The side of a mower's hood, a 4 mm ASA skin, ends in a weak tip (on one side below an opening), where branches catch it and hands lift by it, and this part has to stiffen that tip from outside. Take as datum the corner where the hood's lower edge turns from level to rising; from there the edge climbs 95 mm over 160 mm forward, and the opening's lower edge lies 103 mm up, from 15 mm behind the datum to 105 mm ahead. Inside the skin a bonded rim reaches down to 90 mm above the datum. The hood stands outdoors all year, both sides need the part, and that makes 300 a year.

Stiffness goes with modulus times thickness cubed. A steel plate of 1.5 mm has 200 × 1.5³ against 2.2 × 4³ for the ASA skin, so it alone is nearly five times as stiff and hardly shows.

Branches would scrape paint off, hence stainless steel 304, laser-cut and left bare. The plate is flat and has no handed feature, so the same piece turned over serves the other side.

Its lower edge runs parallel to the hood's rising edge, a few millimetres inside it, and its top stays 17 mm under the opening. All corners are rounded against snagging. But the laser leaves the edges square, and they would cut a hand that lifts the hood here. So after cutting every edge, the holes' too, is broken by 0.3 mm on both faces, since either may lie outside.

Three 5.5 mm holes for M5 screws are spread over the plate, though not as wide as the shape allows: the front one could sit some 18 mm further forward, and the plate's point now runs 35 mm past it. Their nuts stay below the rim inside.

CAD program (CadQuery, mm):

```python
"""Corner plate."""

import cadquery as cq

CLEAR = {3: 3.4, 4: 4.5, 5: 5.5, 6: 6.6, 8: 9, 10: 11, 12: 13.5, 14: 15.5, 16: 17.5, 20: 22}
HOOD_PLAN, HOOD_FOOT = [(338, -60), (338, 850, 1500), (300, 1400, 90)], 520  # half of it, at that height
CORNER_PLATE, CORNER_PLATE_T, CORNER_SCREWS = [(378, 726, 8), (378, 690, 8), (400, 653, 8), (505, 716, 5), (470, 726, 8)], 1.5, [(400, 674), (394, 712), (462, 708)]
EDGE_BREAK = 0.3  # hands lift the hood by this plate


def on_wall(s, points):
    """Corners (y forward, z up) as they lie in the plane of the hood's side, measured from its bend and its foot; s is -1 for the left side, 1 for the right."""
    return [(-s * (p[0] - HOOD_PLAN[1][1]), p[1] - HOOD_FOOT, *p[2:]) for p in points]


def make_corner_plate():
    """Stiffens the tip of the hood's side. x runs forward and y up; the corner where the hood's lower edge begins to rise lies at (-465, 120), which is (385, 640) in the lists above."""
    corners = on_wall(-1, CORNER_PLATE)
    corner = (
        cq.Workplane("XY")
        .workplane(offset=-CORNER_PLATE_T / 2)
        .polyline([(u, v) for u, v, r in corners])
        .close()
        .extrude(CORNER_PLATE_T)
    )
    for u, v, r in corners:
        corner = corner.edges(cq.selectors.NearestToPointSelector((u, v, 0))).fillet(r)
    return (
        corner.faces(">Z")
        .workplane(origin=(0, 0, 0))
        .pushPoints(on_wall(-1, CORNER_SCREWS))
        .hole(CLEAR[5])
        .faces("|Z")
        .edges()
        .chamfer(EDGE_BREAK)  # both faces: either may lie outside
    )


result = make_corner_plate()
```
